The side frame of a stone saw has two legs, and this member ties them together near the floor. It also carries equipment hung on the outside of the frame.

Datum: on the floor, midway between the legs, in the frame's middle plane; y runs from leg to leg, x outward.

- Legs: hollow section, 200 mm wide in x, outer corners of 12 mm radius, inner faces at y = ±750.
- A 6 mm upright plate stands along x = 0 on the member's top, at z = 330.
- Two 12 mm brackets stand on the top at y = -160 and 640, from the plate outward. They carry a 110 kg cabinet centred at x = 215.
- A shelf lies on the top from x = 15 to 255 and y = -725 to -275. It carries a 55 kg pump unit centred at x = 135.
- Wet floor, with slurry.
- 120 a year.

The loads are small but sit off-centre, so the member has to resist twist as well as bending. A closed section does both: S235 hollow section, 200 × 150 mm with a 6 mm wall, sawn square to 1500 mm to fit between the legs.

The 200 mm width brings its sides flush with the legs and gives brackets and shelf a broad top to be welded to.

With all 165 kg at midspan, the bending moment is 1620 × 1.5 / 4 = 0.61 kN m. On a section modulus of 194 cm³ that is 3 N/mm². The off-centre loads twist it with about 300 N m, or 300,000 / (2 × 194 × 144 × 6) = 0.9 N/mm² of shear. Stress therefore doesn't set the size. The wall is thick enough for easy fillet welds along the top and bottom of each end. At the sides the legs' rounded corners leave a groove, 1.6 mm wide at the wall's inner face and 12 mm at its outer; it is filled with weld, so that no slurry gets into the tube. The finished frame is painted against the slurry.

The model, in OpenSCAD:

```openscad
// Sill. The origin is at the tube's centre, 255 mm above the brief's datum on the floor.

$fn = 96;

eps = 0.01;

LEG_W = 200;
LEG_D = 250;
FRAME_WALL = 6;
BASE_FRONT = -750;
BASE_REAR = 1250;
BAY = BASE_REAR - BASE_FRONT - 2 * LEG_D;
SILL_H = 150;


module rectangle(w, h, radius) {
    offset(r = radius)
        square([w - 2 * radius, h - 2 * radius], center = true);
}


// Hollow section to EN 10219, with corners of twice the wall, along Y.
module box_tube(length, w, h, wall) {
    rotate([90, 0, 0])
        difference() {
            linear_extrude(height = length, center = true)
                rectangle(w, h, 2 * wall);
            linear_extrude(height = length + 2 * eps, center = true)
                rectangle(w - 2 * wall, h - 2 * wall, wall);
        }
}


module sill() {
    box_tube(BAY, LEG_W, SILL_H, FRAME_WALL);
}


sill();
```
